A robotic mower has coloured side panels and, behind them, a carrying handle. Sizes in mm: x from the centreline, y from the rear axle (nose negative), z from the ground.

- The panels lie in hollows with their floor at z 138. 4.2 screws come up at (±106, −306), (±131, −228) and (±131, −140).
- Under the handle lies a horseshoe liner, top at z 209, reaching from y 87 to 113 at the back. 4.2 screws from the lid pass it at (±83, −25) and (±82, 25). Its own three enter at (0, 97) and (±45.5, 88.5), with seats at z 212.5.
- The top cover between the panels widens from x ±73 at y −12 to ±86 at y −330.
- Wheel arches rise through the panels; their inner edges run from (±111, −120, 149) to (±92, 46, 214). Leave an even, narrow gap.
- The handle carries 93 N at y 100.
- Sun, rain, always in view. 30,000 a year.

The handle must carry the mower, and the panels must keep their colour outdoors. I mould both panels and the handle as one piece in ASA, coloured through, so there is no joint between grip and panels and no paint.

The skin is 3 mm thick. Round the grip its inner edge turns down by about 17 mm, and everything there ends at z 209. This makes a channel, open below, that leaves the mould straight and that the liner closes under the fingers.

Lifting at y 100 levers on the four lid screws. The rear pair takes 93 × 125 / 50 = 233 N, or 116 N a screw, in bosses 8.6 mm in diameter with 3.3 mm pilot holes. The other bosses reach down to the hollow's floor and to the liner's seats, so every screw enters from a hidden side.

The panels are cut back 0.4 mm from the arches. Behind each arch's rear end, at y 46, a cut that ran on to y 49 would leave a slot 3 mm wide in the side of the handle. The arch's end leans back to y 46.3 at its underside, where an upright cut at y 46.5 would leave only 0.2 mm. So the cut's end leans too, from y 46.4 at the top to y 46.9 at z 209. The gap there is 0.4 mm at the outside of the wall and 0.6 mm at its inside. The grip's strength under a jerk is still to be tested.

The model, in CadQuery:

```python
"""Flanks. Both orange flanks and the carrying handle."""

import math
import cadquery as cq


def both(points):
    """Points on the left, and their twins on the right."""
    return [(side * p[0], *p[1:]) for p in points for side in (1, -1)]


def whole(half):
    """The outline of which this is the left half."""
    return [*half, *((-p[0], *p[1:]) for p in half[::-1] if p[0])]


SKIN = 3.0
WALL = 3.0
PIN_DRAFT = 0.6
ROOT = 1.2  # bosses and ribs rise to this depth under the outside of a cover
BOSS = 8.6
PILOT = 3.3
FLANK_ROWS = [  # inner edge, top crease, shoulder, valley, shelf, outer crease, lower edge
    [(92, -338, 162), (96, -342, 158), (99, -343, 154), (101.5, -342.5, 151), (104, -341, 149), (107, -338, 147), (110, -335, 145)],
    [(90.5, -327, 171), (99, -326, 169), (105, -328, 163), (108, -328, 159), (111, -327, 157), (115, -323, 154), (120, -324, 144.5)],
    [(88.5, -309, 181), (98, -306, 179), (112, -304, 162.5), (116, -304, 157.5), (121, -303, 155.5), (130, -301, 151.5), (135, -308, 143)],
    [(87, -281, 193), (97, -279, 190), (118, -276, 164), (121.5, -276, 158.5), (128, -276, 156), (148, -274, 148), (154, -279, 141.5)],
    [(86, -251, 202), (96, -250, 198), (120, -248, 170), (123, -248, 159), (135, -247, 155), (153.5, -246, 147.5), (158.5, -249, 141)],
    [(85, -215, 208.5), (94.5, -215, 204), (118, -215, 182), (122, -215, 159), (139, -215, 154), (153, -215, 148), (157.5, -215, 141)],
    [(83, -165, 213.5), (92, -165, 211), (113.5, -165, 191), (119.5, -165, 159), (138.5, -165, 153.5), (150, -165, 148.5), (154, -165, 141)],
    [(79.5, -105, 219), (88.5, -105, 217.5), (108.5, -105, 198), (115.5, -105, 159), (136, -105, 153), (146, -105, 149), (149, -105, 141)],
    [(76.5, -45, 224), (85, -45, 223), (103, -45, 206), (109, -45, 165), (128, -45, 158), (137, -45, 153), (140, -45, 145)],
    [(73.5, 8, 226), (82, 8, 226.5), (98, 8, 214), (102, 8, 180), (113, 8, 172), (119, 8, 166), (122, 8, 158)],
    [(70, 47, 226), (78.5, 50, 227), (94, 54, 218), (96, 55, 192), (102, 57, 184), (107, 58, 178), (110, 59, 170)],
    [(59, 69, 225.5), (64, 76, 227), (76, 89, 219), (78, 91, 194), (82, 95, 186), (86, 99, 180), (88, 101, 172)],
    [(35, 82, 225.5), (37, 91, 227), (42, 106, 219), (43, 109, 194), (45, 115, 186), (46, 120, 180), (47, 123, 172)],
    [(0, 87, 225.5), (0, 96, 227), (0, 112, 219), (0, 115, 194), (0, 121, 186), (0, 126, 180), (0, 129, 172)]]
FLANK_LIP = [4.5, 5, 5, 5, 5, 5, 5, 5, 6, 12, 20, 20, 20, 20]  # how far the inner edge is turned down
ARCH_ROWS = [  # inner edge, crest, outer edge
    [(111, -120, 149), (122, -120, 152), (148.5, -102, 142)],
    [(108, -107, 161), (119, -108, 167), (148.5, -95, 154)],
    [(103, -82, 181), (114, -84, 189), (148.5, -76, 177)],
    [(99.5, -52, 196), (110, -53, 204.5), (148.5, -47, 197)],
    [(96, -20, 206), (107, -20, 215), (148.5, -16, 210)],
    [(93.5, 14, 211.5), (105, 14, 221), (148.5, 16, 218)],
    [(91.5, 46, 213.5), (103, 46, 223), (148.5, 48, 221)]]
RECESS_Z = 138
ROOF = 206
SIDE = 131
FLANK_SCREWS = both([(106, -306), (SIDE, -228), (SIDE, -140)])
HANDLE_SCREWS, LINER_SCREWS = both([(83, -25), (82, 25)]), [(0, 97), *both([(45.5, 88.5)])]
LINER_TOP, LINER_SEAT = ROOF + WALL, ROOF + 6.5
HEIGHT = 240


def cone(at, z0, z1, d, draft=PIN_DRAFT):
    """A core pin of diameter d at z0, which narrows toward z1."""
    high = z1 - z0
    return cq.Solid.makeCone(d / 2, d / 2 - high * math.tan(math.radians(draft)), high, cq.Vector(*at, z0))


def post(at, tip, root, d):
    """A boss of diameter d at its tip, which widens toward its root."""
    return cone(at, tip, root, d, -PIN_DRAFT)


def across(profile):
    """A side profile (y, z), carried through from side to side."""
    return cq.Workplane("YZ").polyline(profile).close().extrude(250, both=True)


def net(rows, mirrored=False):
    """The creases of a surface, from its stations."""
    return [[cq.Vector(*p) for p in (whole(rail) if mirrored else rail)] for rail in zip(*rows)]


def inset(rails, depth):
    """The creases of the surface that lies so deep under this one."""
    last, out = len(rails[0]) - 1, []
    up = math.copysign(1, sum((a[k + 1] - a[k]).cross(b[k] - a[k]).z for a, b in zip(rails, rails[1:]) for k in range(last)))
    for i, rail in enumerate(rails):
        out.append([])
        for k, p in enumerate(rail):
            along = sum(((rail[j + 1] - rail[j]).normalized() for j in (k - 1, k) if 0 <= j < last), cq.Vector())
            n = [along.cross(rails[j + 1][k] - rails[j][k]).normalized() * up for j in (i - 1, i) if 0 <= j < len(rails) - 1]
            out[i].append(p - (n[0] + n[-1]) * (depth / (1 + n[0].dot(n[-1]))))
    return out


def widened(rails, by):
    """The same surface, run on past its four edges."""
    on = lambda p, q: p + (p - q).normalized() * by
    rails = [[on(r[0], r[1]), *r[1:-1], on(r[-1], r[-2])] for r in rails]
    return [list(map(on, rails[0], rails[1])), *rails[1:-1], list(map(on, rails[-1], rails[-2]))]


def strips(rails, soft):
    """The strips between the creases; a crease in soft is blended over so many mm to each side."""
    out, start = [], rails[0]
    for i, rail in enumerate(rails[1:], 1):
        if i not in soft:
            out.append([start, rail])
            start = rail
            continue
        back = [min(soft[i], 0.45 * (p - q).Length, 0.45 * (p - r).Length) for q, p, r in zip(*rails[i - 1:i + 2])]
        a, b = [[p + (q - p).normalized() * s for p, q, s in zip(rail, rails[j], back)] for j in (i - 1, i + 1)]
        out += [[start, a], [a, [(p + q * 2 + r) * 0.25 for p, q, r in zip(a, rail, b)], b]]
        start = b
    return out


def end_edge(face, strip, k):
    """The edge that closes a strip at its first or last station, run from the strip's first rail to its last."""
    middle = (strip[0][k] + strip[-1][k]) * 0.5
    edge = min(face.Edges(), key=lambda e: (e.positionAt(0.5) - middle).Length)
    return edge.trim(edge.paramAt(0), edge.paramAt(1))


def slab(rails, under, soft):
    """The solid between a surface and a second one, or a level."""
    top = strips(rails, soft)
    if isinstance(under, list):
        low = strips(under, soft)
    else:
        low = [[[cq.Vector(p.x, p.y, under) for p in r] for r in (s[0], s[-1])] for s in top]
    knots = [0.0]
    for k in range(len(rails[0]) - 1):
        knots.append(knots[-1] + sum((r[k + 1] - r[k]).Length for r in rails) / len(rails))

    def patch(strip):
        curves = [cq.Edge.makeSpline(rail, parameters=knots) for rail in strip]
        if len(curves) == 2:
            return cq.Face.makeRuledSurface(*curves)
        return cq.Solid.makeLoft([cq.Wire.assembleEdges([c]) for c in curves]).Faces()[0]

    faces = [patch([top[k][k], low[k][k]]) for k in (0, -1)]
    for s, t in zip(top, low):
        f, g = patch(s), patch(t)
        faces += [f, g]
        faces += [cq.Face.makeRuledSurface(end_edge(f, s, k), end_edge(g, t, k)) for k in (0, -1)]
    return cq.Solid.makeSolid(cq.Shell.makeShell(faces)).fix()


def flank_net():
    rails = net(FLANK_ROWS, True)
    lip = [p + cq.Vector(p.x - q.x, p.y - q.y, 0).normalized() * (0.035 * d) - cq.Vector(0, 0, d)
           for p, q, d in zip(rails[0], rails[1], FLANK_LIP + FLANK_LIP[-2::-1])]
    return [lip, *rails]


SURFACES = {  # creases, blends
    "flank": (flank_net(), {1: 1.5, 3: 5, 4: 6, 6: 2}),
    "arch": (net(ARCH_ROWS), {1: 2})}


def shell(name, wall=SKIN):
    """One surface of the skin, as a wall."""
    rails, soft = SURFACES[name]
    return slab(rails, inset(rails, wall), soft)


def beneath(name, depth, floor, wider=0.0):
    """All that lies under one surface of the skin, from so deep in it down to the floor."""
    rails, soft = SURFACES[name]
    rails = inset(rails, depth)
    return slab(widened(rails, wider) if wider else rails, floor, soft)


def level(skin, at):
    """The height of the skin over a point."""
    line = cq.Edge.makeLine(cq.Vector(*at, 0), cq.Vector(*at, HEIGHT))
    return max(v.Z for v in line.intersect(skin).Vertices())


# the cut ends close behind the arch, and leans as the arch's end does
arch = cq.Workplane(obj=beneath("arch", -0.4, 100, 3)).cut(across([(47, 208), (45.5, 230), (60, 230), (60, 208)]))

skin = shell("flank")
inside = beneath("flank", ROOT, 40)
flanks = (
    cq.Workplane(obj=skin)
    .cut(arch)
    .cut(arch.mirror("YZ"))
    .cut(across([(5, LINER_TOP), (150, LINER_TOP), (150, 100), (5, 100)]))
)
for places, tip in ((FLANK_SCREWS, RECESS_Z), (HANDLE_SCREWS, LINER_TOP), (LINER_SCREWS, LINER_SEAT)):
    for at in places:
        boss = post(at, tip, HEIGHT, BOSS).intersect(inside)
        pilot = cone(at, tip, min(level(skin, at) - SKIN - 0.5, tip + 11 * PILOT), PILOT)
        flanks = flanks.union(boss).cut(pilot)

result = flanks
```
